- One of the feet under a 12.7 kg bench machine for washing oily parts.
- Datum: the flat underside of a steel base plate. At the foot's centre is an M4 thread, which starts 3 mm above the datum and is 5 mm long. Its collar stands 0.5 mm below the datum and is 7 mm across.
- The foot must hold the plate 15 to 25 mm off the bench, so that air can enter from below.
- Other screws leave it a space of 36 mm diameter.
- Load: 30 N standing; 60 N when the machine is tipped on two feet to empty it.
- It must not slip or scratch, and no metal may touch the bench.
- Oil, water and detergent on the bench.
- 12,000 a year.

Oil on the bench rules out natural rubber, so the foot is NBR, compression moulded.

It is 20 mm high and tapers from 24 mm at the plate to 21 mm at the sole, which frees it from the mould. A bore of 13 mm runs up from the sole and leaves a web of 3 mm at the top. One M4 x 12 screw with a 12 mm washer clamps that web; the bore takes the washer, and the screw reaches 7.4 mm above the plate's underside, so it holds 4.4 mm of thread. Its head ends more than 12 mm above the bench.

The hole in the web is 7.5 mm, so the thread's 7 mm collar drops in and the rubber lies flat on the plate.

The sole is a ring with both edges rounded by 1 mm, about 88 mm² of contact. Standing at 30 N, that is 0.34 MPa, which the rubber carries easily. When the machine is tipped, 60 N rest on the rounded outer edge alone; that is to be tested.

The part in CadQuery (millimetres):

```python
"""Foot, drawn upside down: z = 0 lies on the plate's underside, and z runs down to the sole."""

import cadquery as cq

FOOT_H, FOOT_D, FOOT_SOLE_D, FOOT_BORE, FOOT_HOLE, FOOT_WEB = 20, 24, 21, 13, 7.5, 3


def turned(*outline):
    """A round piece from its half section, as (radius, z)."""
    return cq.Workplane("XZ").polyline(outline).close().revolve(360, (0, 0, 0), (0, 1, 0))


result = (
    turned(
        (FOOT_HOLE / 2, 0),
        (FOOT_D / 2, 0),
        (FOOT_SOLE_D / 2, FOOT_H),
        (FOOT_BORE / 2 + 0.5, FOOT_H),
        (FOOT_BORE / 2, FOOT_WEB),
        (FOOT_HOLE / 2, FOOT_WEB),
    )
    .faces(">Z")
    .edges()
    .fillet(1)
)
```
